Top half of a caged toy quadcopter that children toss and catch; 200,000 a year. Datum: the toy's upright axis, table at z = 0.

- Stands on the frame's rim: radii 53.2 to 54 mm, top at z 26.8.
- Latches under eight bars, 9° either side of bearings 0, 90, 180 and 270°: radii 50.1 to 50.9, underside z 27.7, 3.4 wide.
- Sixteen posts on that rim, 2.4 wide, radii 52.2 to 53.1, reach z 29. They stand 5° either side of those bearings and 10° either side of the diagonals. In a bump both rims must move together.
- 5.8 mm tubes lie at 0 and 180°, axis z 20.5, in rim notches 5.9 wide and open upward. Close the notches and hold the tubes down.
- Four propellers, 35.2 across, turn at x, y = ±22.5, blade tips at z 26.6. They need air; a 12 mm finger must stay out.
- 10 N down on top.
- Saucer look, at most 65 mm high.

The part must be light, open and springy, so it is a 0.9 mm polypropylene skin, injection moulded. Five rings, four broad ribs and finer ribs from 0.7 mm make the lattice. Its widest gap between rings is 8.1 mm in plan, too narrow for a 12 mm finger. The dome rises to z 57, and the crown stays about 7 mm above the blade tips, so a 10 N catch has room to bend it.

Eight hooks, 3 mm wide, catch 0.6 mm under the bars with 0.2 mm to spare in height. Behind each post stands a small rib, 0.1 mm away, which traps the post against the tab and ties the rims together. Two tongues close the notches, and a thin rib on each holds its tube down.

The openings narrow upward, so the lattice draws with the core. The outermost ones reach radius 51.2, past the barbs at 50.3 to 51. Steel can therefore come through them to form the catching faces, and no slide is needed.

CAD program (FreeCAD, mm):

```python
"""Upper cage."""

import math
import FreeCAD as App
import Part
from FreeCAD import Vector

WALL = 0.8  # of the frame's rim, and of this part's tabs and tongues
DRAFT, BORE_DRAFT = 1, 0.6  # degrees
RIM_R = 54
RIM_SEAM = 26.8  # where the cage stands on the frame
SLOT_TOP = 30.2
SLOT_W = 20
TABS = 8
HEIGHT = 57
DOME_R = 19.5
CROWN = ((18, 45.9), (34.5, 42.3), (52, 32.9))  # the arc from the dome to the shoulder, as radius and height
SHOULDER = ((53.2, 31.8), (53.75, 30.4))
SKIN = 0.9
CAGE_RINGS = ((9.2, 10.3), (17.3, 18.7), (25.8, 26.5), (33.3, 34.3), (42.4, 43.9))  # inner and outer radius
BAND_R = 51.2  # inner edge of the rim band
MAIN_RIB, DOME_RIB = 3.7, 3
FINE_RIB, FINE_RIB_DRAFT = 0.7, 3
FINE_RIB_ANGLES = (30, 60)
DIMPLE_D, DIMPLE = 1.6, 0.2  # on each broad rib, where the outermost ring crosses it
HOOK_ANGLE = 9  # to each side of the tab's middle
HOOK_R, HOOK_T, HOOK_W = 51, 0.9, 3
HOOK_ROOT, HOOK_TIP, BARB_Z, BARB = 32.7, 26, 27.5, 0.7
PLAY = 0.1
LEAD_IN = 0.3
KEY_ANGLES = (5, 10)  # to each side of a main tab's middle, and of a corner tab's, clear of the blades
KEY_W = 2.4
GROOVE_T = 0.75
SKIRT_R = 53
TUBE_D = 5.8
TUBE_Z = 20.5

ORIGIN = Vector(0, 0, 0)
UP = Vector(0, 0, 1)


def lean(height, angle=DRAFT):
    return height * math.tan(math.radians(angle))


def turned(shape, angle):
    return shape.rotated(ORIGIN, UP, angle)


def polygon(points):
    return Part.makePolygon(points + points[:1])


def line(start, end):
    return Part.LineSegment(start, end).toShape()


def arc(start, middle, end):
    return Part.Arc(start, middle, end).toShape()


def xz_slab(points, half_width):
    """A plate with its outline in the xz plane, so wide to each side of it."""
    outline = polygon([Vector(x, -half_width, z) for x, z in points])
    return Part.Face(outline).extrude(Vector(0, 2 * half_width, 0))


def tapered_slab(width, foot):
    """A slab along x from the centre to the rim, so wide at its foot and wider above by the draft."""
    height = HEIGHT - foot
    section = [(-width / 2, foot), (width / 2, foot), (width / 2 + lean(height), HEIGHT), (-width / 2 - lean(height), HEIGHT)]
    return Part.Face(polygon([Vector(1, y, z) for y, z in section])).extrude(Vector(RIM_R, 0, 0))


def hook_places():
    return [tab + side * HOOK_ANGLE for tab in range(0, 360, 90) for side in (-1, 1)]


def key_places():
    """Each key's turn about the rim, and the side of its tab that it stands on."""
    return [(k * 360 / TABS + side * KEY_ANGLES[k % 2], side) for k in range(TABS) for side in (-1, 1)]


def cage_body(inset=0.0):
    """Dome, crown and rim as one solid of revolution; with an inset, the room under them."""
    dome, centre = DOME_R - inset, HEIGHT - DOME_R
    wall = WALL * inset / SKIN
    foot_z = CROWN[0][1] - inset
    foot = Vector(math.sqrt(dome**2 - (foot_z - centre) ** 2), 0, foot_z)
    half = math.asin(foot.x / dome) / 2
    top = Vector(0, 0, centre + dome)
    crown_end = Vector(CROWN[2][0] - wall / 2, 0, CROWN[2][1] - wall * 0.8)
    shoulder = Vector(SHOULDER[1][0] - wall, 0, SHOULDER[1][1])
    rim = Vector(RIM_R - wall, 0, RIM_SEAM)
    bottom = Vector(0, 0, RIM_SEAM)
    profile = Part.Wire([
        arc(top, Vector(dome * math.sin(half), 0, centre + dome * math.cos(half)), foot),
        arc(foot, Vector(CROWN[1][0], 0, CROWN[1][1] - inset), crown_end),
        arc(crown_end, Vector(SHOULDER[0][0] - wall * 0.85, 0, SHOULDER[0][1] - wall / 2), shoulder),
        line(shoulder, rim),
        line(rim, bottom),
        line(bottom, top),
    ])
    return turned(Part.Face(profile), FINE_RIB_ANGLES[0] / 2).revolve(ORIGIN, UP, 360)


def fine_rib(meridian):
    """A bar along an arc of the cage's outer face in the xz plane; it narrows inward by its draft."""
    outside, inside = (FINE_RIB / 2 + lean(height, FINE_RIB_DRAFT) for height in (1.5 * SKIN, -1.5 * SKIN))
    centre, radius = meridian.Curve.Center, meridian.Curve.Radius
    start, end = (math.degrees(math.atan2(v.X - centre.x, v.Z - centre.z)) for v in meridian.Vertexes)
    section = [(-inside, -2 * SKIN), (inside, -2 * SKIN), (outside, SKIN), (-outside, SKIN)]
    face = Part.Face(polygon([centre + Vector(0, y, radius + height) for y, height in section]))
    return face.rotated(centre, Vector(0, 1, 0), start).revolve(centre, Vector(0, 1, 0), end - start)


def window_plan(inner, outer, main_rib, corner, z):
    """The outline of a window at the height z, with its corners rounded."""
    edge = main_rib / 2
    down = Vector(0, -1, 0)

    def rounding(ring, side):
        """From the broad rib to the ring; side is 1 inside the ring and -1 outside it."""
        y = edge + corner
        x = math.sqrt((ring - side * corner) ** 2 - y**2)
        centre = Vector(x, y, z)
        radial = Vector(x, y, 0).normalize() * side
        return [centre + down * corner, centre + (radial + down).normalize() * corner, centre + radial * corner]

    def flipped(points):
        return [Vector(p.y, p.x, p.z) for p in points]

    def diagonal(radius):
        return Vector(radius / math.sqrt(2), radius / math.sqrt(2), z)

    far = rounding(outer, 1)
    far_flipped = flipped(far)
    if inner:
        near = rounding(inner, -1)
        near_flipped = flipped(near)
        inner_end = [arc(*near_flipped), arc(near_flipped[2], diagonal(inner), near[2]), arc(*near[::-1])]
    else:
        near = [Vector(edge + corner, edge, z)]
        near_flipped = flipped(near)
        middle = edge + corner - corner / math.sqrt(2)
        inner_end = [arc(near_flipped[0], Vector(middle, middle, z), near[0])]
    return Part.Wire([
        line(near[0], far[0]),
        arc(*far),
        arc(far[2], diagonal(outer), far_flipped[2]),
        arc(*far_flipped[::-1]),
        line(far_flipped[0], near_flipped[0]),
        *inner_end,
    ])


def windows(inner, outer, main_rib, fine_ribs, corner, low, high):
    """The openings of one quarter between two rings of the cage; they narrow upward by the draft."""
    if outer < CROWN[0][0]:
        angles = [math.radians(angle) for angle in (10, 45, 80)]
        meridian = arc(*(Vector(DOME_R * math.sin(a), 0, HEIGHT - DOME_R + DOME_R * math.cos(a)) for a in angles))
    else:
        meridian = arc(*(Vector(r, 0, z) for r, z in CROWN))
    shrink = lean(high - low)
    wide = window_plan(inner, outer, main_rib, corner, low)
    narrow = window_plan(inner + shrink if inner else 0, outer - shrink, main_rib + 2 * shrink, corner - shrink, high)
    openings = Part.makeLoft([wide, narrow], True, True)
    for angle in fine_ribs:
        openings = openings.cut(turned(fine_rib(meridian), angle))
    return openings


def dimples():
    """Shallow round hollows, square to the crown."""
    crown = Part.Circle(*(Vector(r, 0, z) for r, z in CROWN))
    radius, centre = sum(CAGE_RINGS[-1]) / 2, crown.Center
    normal = Vector(radius - centre.x, 0, math.sqrt(crown.Radius**2 - (radius - centre.x) ** 2)).normalize()
    hollow = Part.makeCone(DIMPLE_D / 2 - DIMPLE, DIMPLE_D / 2 + DIMPLE, 2 * DIMPLE, centre + normal * (crown.Radius - DIMPLE), normal)
    return [turned(hollow, bearing) for bearing in range(0, 360, 90)]


def rim_slots():
    """The eight slots between the tabs, open downward."""
    depth = SLOT_TOP - RIM_SEAM + 1
    foot = SLOT_W / 2 + lean(depth, 3)
    section = [(-foot, SLOT_TOP - depth), (foot, SLOT_TOP - depth), (SLOT_W / 2, SLOT_TOP), (-SLOT_W / 2, SLOT_TOP)]
    slot = Part.Face(polygon([Vector(RIM_R - 4, y, z) for y, z in section])).extrude(Vector(5, 0, 0))
    top_edges = [e for e in slot.Edges if abs(e.CenterOfMass.z - SLOT_TOP) < 1e-4 and e.BoundBox.XLength > 4]
    slot = slot.makeFillet(0.8, top_edges)
    return [turned(slot, (k + 0.5) * 360 / TABS) for k in range(TABS)]


def hook():
    blade = xz_slab([(HOOK_R + lean(HOOK_ROOT - BARB_Z), HOOK_ROOT), (HOOK_R, BARB_Z), (HOOK_R - BARB, BARB_Z), (HOOK_R - BARB, BARB_Z - 0.3),
                     (HOOK_R + 0.2, HOOK_TIP), (HOOK_R + HOOK_T, HOOK_TIP), (HOOK_R + HOOK_T + lean(HOOK_ROOT - HOOK_TIP), HOOK_ROOT)], HOOK_W)
    return blade.common(tapered_slab(HOOK_W, HOOK_TIP))


def key_groove(side):
    """A rib behind a key of the frame, tied to the tab by a web on the side toward the tab's middle."""
    face, top = SKIRT_R - WALL - PLAY, CROWN[2][1] + 0.5
    web = KEY_W / 2 + 2 * PLAY

    def plan(z):
        grow = lean(z - RIM_SEAM, BORE_DRAFT)
        back, front = face - GROOVE_T - grow, face + grow
        low, high, end = -web - GROOVE_T - grow, -web + grow, KEY_W / 2 - 0.5 + grow
        points = [(back, low), (RIM_R + grow, low), (RIM_R + grow, high), (front, high), (front, end), (back, end)]
        return polygon([Vector(x, side * y, z) for x, y in points])

    groove = Part.makeLoft([plan(RIM_SEAM), plan(top)], True, True)
    lead_in = [e for e in groove.Edges if all(abs(v.X - face) < 1e-4 and abs(v.Z - RIM_SEAM) < 1e-4 for v in e.Vertexes)]
    groove = groove.makeChamfer(LEAD_IN, lead_in)
    return groove.common(cage_body(SKIN / 2))


def tube_keeper():
    """A tongue that closes the frame's notch over a sensor tube, with a rib that holds the tube down."""
    tube_top = TUBE_Z + TUBE_D / 2
    rib = xz_slab([(BAND_R + 0.4, tube_top), (RIM_R - 0.5, tube_top), (RIM_R - 0.6, SLOT_TOP), (SHOULDER[0][0] - 0.3, SHOULDER[0][1] - 0.2),
                   (BAND_R + 0.1, CROWN[2][1])], WALL)
    rib = rib.common(tapered_slab(WALL - 0.1, tube_top))

    tip = tube_top + 0.5
    shrink = lean(RIM_SEAM - tip, BORE_DRAFT)
    section = [(RIM_R - WALL, RIM_SEAM), (RIM_R, RIM_SEAM), (RIM_R - shrink, tip), (RIM_R - WALL + shrink, tip)]
    tongue = turned(Part.Face(polygon([Vector(x, 0, z) for x, z in section])), -5).revolve(ORIGIN, UP, 10)
    half = (TUBE_D - PLAY) / 2
    sides = [(-half, RIM_SEAM), (half, RIM_SEAM), (half - shrink, tip), (-half + shrink, tip)]
    tongue = tongue.common(Part.Face(polygon([Vector(RIM_R - 2, y, z) for y, z in sides])).extrude(Vector(4, 0, 0)))
    return rib.fuse(tongue)


def cage_windows():
    edges = [0, *(r for ring in CAGE_RINGS for r in ring), BAND_R]
    bands = (  # broad rib, fine ribs, corner radius, lowest and highest point
        (DOME_RIB, (), 0.6, 53, 57.5),
        (DOME_RIB, (45,), 0.5, 44.5, 54.5),
        (MAIN_RIB, (45,), 0.5, 43, 46.2),
        (MAIN_RIB, (45,), 0.5, 41.3, 45),
        (MAIN_RIB, FINE_RIB_ANGLES, 0.6, 37.3, 42.8),
        (MAIN_RIB, FINE_RIB_ANGLES, 1.8, 32, 38.5),
    )
    quarter = [windows(inner, outer, *band) for inner, outer, band in zip(edges[::2], edges[1::2], bands)]
    return [turned(opening, bearing) for bearing in range(0, 360, 90) for opening in quarter]


def rim_fittings():
    """All that stands inside the cage's rim."""
    blade, keeper = hook(), tube_keeper()
    grooves = {side: key_groove(side) for side in (-1, 1)}
    return [*(turned(blade, angle) for angle in hook_places()), *(turned(grooves[side], angle) for angle, side in key_places()),
            keeper, turned(keeper, 180)]


def make_upper_cage():
    cage = cage_body().cut(cage_body(SKIN))
    cage = cage.cut(cage_windows())
    cage = cage.cut(dimples())
    cage = cage.cut(rim_slots())
    return cage.fuse(rim_fittings()).removeSplitter()


result = make_upper_cage()
Part.show(result)
```
